A gap sensor watches the height of a floating table top near the front left leg. It needs a rigid stand on the side bar, which runs rearward from that leg. Datum: the bar's top and outer (left) faces, and the leg's rear face.

- Bar: a folded steel channel, 98 mm high, with a 6 mm radius on its top outer edge. Two M4 x 12 screws come up through its 3 mm flange, 14 mm inboard of the outer face and 20 and 36 mm from the leg.
- Sensor: M30 x 1.5, 50 mm long, upright above the bar's outer face, 29 mm from the leg. Its face stands 122 mm above the bar, adjustable. The thread ends 11 mm below the face and must also take a 5 mm locknut.
- A 4 mm lead leaves the sensor's lower end and must come out on the side away from the leg.
- The sensor weighs 0.12 kg. The top is held to 1 mm, so the stand must not tip.
- 150 a year, indoors; the surface above is wiped with alcohol.

The stand has to keep the sensor upright although it sits over the bar's edge, with both screws to one side. So it is one solid piece of aluminium 6061-T6, milled, which at 150 a year needs no mould.

The body is 38 x 48 mm in plan, which leaves 4 mm of wall round the M30 thread. It is 102 mm high: with the 5 mm locknut that makes 107 mm, and the sensor's thread reaches 111 mm.

A tapered rib runs 48 mm down the bar's outer face, on the left. If the top is pushed outward, the rib presses on the bar, and the screws need not hold the tilt alone. The inner corner has a 5.5 mm radius, less than the bar's 6 mm, so the stand seats on both flat faces.

The thread is 32 mm deep, and turning the sensor sets its height by 1.5 mm a turn. Below it the bore goes on to 26 mm above the bar. A slot of 12 x 28 mm there lets the lead out, away from the leg.

The model, in build123d:

```python
"""Left sensor bracket."""

from build123d import *

CUT_PLAY = 0.5  # across a fit that has a laser-cut or folded side
SHEET = 3
SENSOR_D = 30
SENSOR_OUT = 29
SENSOR_PITCH, SENSOR_THREAD_L = 1.5, 32
BRACKET_W, BRACKET_H, BRACKET_R = 38, 102, 12
BRACKET_D = SENSOR_OUT + BRACKET_W / 2
RIB_OUT, RIB_D, RIB_KNEE, RIB_DROP, RIB_TIP = 24, 24, 42, 48, 5
BRACKET_FLOOR, WINDOW_W, WINDOW_H, WINDOW_Z = 26, 12, 28, 42  # room and way out for the sensor's lead
BRACKET_SCREW_IN, BRACKET_SCREWS, BRACKET_THREAD_L = 14, (20, 36), 12


def bracket_outline():
    """The sensor bracket seen along the bar: its body, and the tapered rib that runs down the bar's web."""
    with BuildSketch(mode=Mode.PRIVATE) as outline:
        Polygon((-BRACKET_W / 2, 0), (0, 0), (0, -RIB_DROP), (RIB_TIP, -RIB_DROP), (RIB_OUT, RIB_KNEE), (RIB_OUT, BRACKET_H), (-BRACKET_W / 2, BRACKET_H), align=None)
        fillet(outline.vertices().sort_by_distance((0, 0, 0))[0], 2 * SHEET - CUT_PLAY)
    return outline.sketch


def make_sensor_bracket():
    """Sits on a side bar's outer edge against the leg at y = 0. An M30 sensor screws into its top, and the lead leaves by a window."""
    with BuildPart() as bracket:
        with BuildSketch() as plan:
            Rectangle(BRACKET_W, BRACKET_D, align=(Align.CENTER, Align.MIN))
            fillet(plan.vertices().group_by(Axis.Y)[-1], BRACKET_R)
        extrude(amount=BRACKET_H)
        with Locations((0, 0, BRACKET_H)):
            Box(2 * RIB_OUT, RIB_D, BRACKET_H + RIB_DROP, align=(Align.CENTER, Align.MIN, Align.MAX))
        extrude(Plane.XZ * bracket_outline(), amount=-BRACKET_D, mode=Mode.INTERSECT)
        with Locations((0, SENSOR_OUT, BRACKET_H)):
            CounterBoreHole((SENSOR_D - SENSOR_PITCH) / 2, SENSOR_D / 2, SENSOR_THREAD_L, BRACKET_H - BRACKET_FLOOR)
        with BuildSketch(Plane.XZ.offset(-BRACKET_D)):
            with Locations((0, WINDOW_Z)):
                SlotOverall(WINDOW_H, WINDOW_W, rotation=90)
        extrude(amount=BRACKET_D - SENSOR_OUT, mode=Mode.SUBTRACT)
        with Locations(*[(-BRACKET_SCREW_IN, y, 0) for y in BRACKET_SCREWS]):
            Hole(4 / 2, BRACKET_THREAD_L)
    return bracket.part


with BuildPart() as bracket:
    add(make_sensor_bracket())
    mirror(about=Plane.YZ, mode=Mode.REPLACE)

result = bracket.part
```
